Three suction chambers of an air ejector each need a non-return valve: air may enter the chamber, not leave it. One part serves all three and also seals them from each other.

Datum: centre of the first screw pad; y along the row, x across.
- Chambers above, 27 mm wide: y 4.5 to 17.5, 26.5 to 38.5, 47.5 to 58.5.
- Plate below: three inlet slots per chamber, 4 mm wide, at x -7, 0 and 7; y 7.5 to 14.5, 29.5 to 35.5, 50.5 to 55.5.
- Round pads of 5 mm at y 0, 22 and 43 hold plate and chambers 0.75 mm apart.
- Up to 75 kPa across a shut valve; it should open at about 1 kPa and may rise 3 mm.
- Slightly oily compressed air.
- 600 a year.

A valve that opens at 1 kPa has to be light and soft, and the joint round it needs a gasket anyway, so both are one sheet. Nitrile rubber stands the oil. It is 1 mm thick and clamped to 0.75 mm, a squeeze of a quarter.

The outline is 33 × 63 mm, 3 mm beyond the chambers on each side. A 1.5 mm slit on three sides frees a tongue in each chamber, 23 mm wide and 10, 9 or 8 mm long. The tongue overlaps its slots by 1.5 mm at the ends and 2.5 mm at the sides. When shut, it spans only 4 mm openings, so 75 kPa cannot pull it through. At 15 degrees the longest tip rises 2.6 mm.

Holes of 5.4 mm fit round the pads; the first is a half hole at the edge. Slots beside the other two give the squeezed rubber room to bulge. A laser cuts the sheet, which needs no die at 600 a year.

CAD program (CadQuery, mm):

```python
"""Flap sheet. A gasket with three tongues cut in it: the non-return valves of the three stages. It fits the pads either side up, and one way round. The centre of the first pad, the brief's datum, lies at y = 112.5."""

import cadquery as cq

CORNER_R = 3.5
CHAMBERS = [(117, 130), (139, 151), (160, 171)]  # third, second and first stage
WEB = CHAMBERS[1][0] - CHAMBERS[0][1]
SHEET_T = 1
PAD_D, PAD_HOLE = 5, 5.4  # pads round the M3 screws hold plate and chambers 0.75 apart, which squeezes the sheet by a quarter
PADS_Y = [near - WEB / 2 for near, _ in CHAMBERS]
FLAP_SHEET_W = 33
FLAP_W = 23
FLAP_SLIT = 1.5
FLAP_SHEET_L = CHAMBERS[-1][1] + WEB / 2 - PADS_Y[0]
FLAPS = [(near + FLAP_SLIT, far - FLAP_SLIT) for near, far in CHAMBERS]  # root and tip
VOID_X, VOID_L = 9, 8  # room for the rubber between the chambers to bulge
ON_BASE = (True, False, False)

flaps = (
    cq.Workplane("XY")
    .box(FLAP_SHEET_W, FLAP_SHEET_L, SHEET_T, centered=ON_BASE)
    .edges("|Z")
    .fillet(CORNER_R)
    .translate((0, PADS_Y[0], 0))
)

voids = (
    cq.Workplane("XY")
    .pushPoints([(x, y) for x in (-VOID_X, VOID_X) for y in PADS_Y[1:]])
    .slot2D(VOID_L, PAD_D)
    .extrude(SHEET_T)
)
flaps = flaps.cut(voids)

for root, tip in FLAPS:
    tongue = (
        cq.Workplane("XY")
        .box(FLAP_W, tip - root, SHEET_T, centered=ON_BASE)
        .edges("|Z and >Y")
        .fillet(CORNER_R - FLAP_SLIT)
    )
    slit = (
        cq.Workplane("XY")
        .box(FLAP_W + 2 * FLAP_SLIT, tip - root + FLAP_SLIT, SHEET_T, centered=ON_BASE)
        .edges("|Z and >Y")
        .fillet(CORNER_R)
        .cut(tongue)
        .edges("|Z and <Y")
        .fillet(0.5)
    )
    flaps = flaps.cut(slit.translate((0, root, 0)))

pad_holes = (
    cq.Workplane("XY")
    .pushPoints([(0, y) for y in PADS_Y])
    .circle(PAD_HOLE / 2)
    .extrude(SHEET_T)
)
flaps = flaps.cut(pad_holes)

result = flaps
```
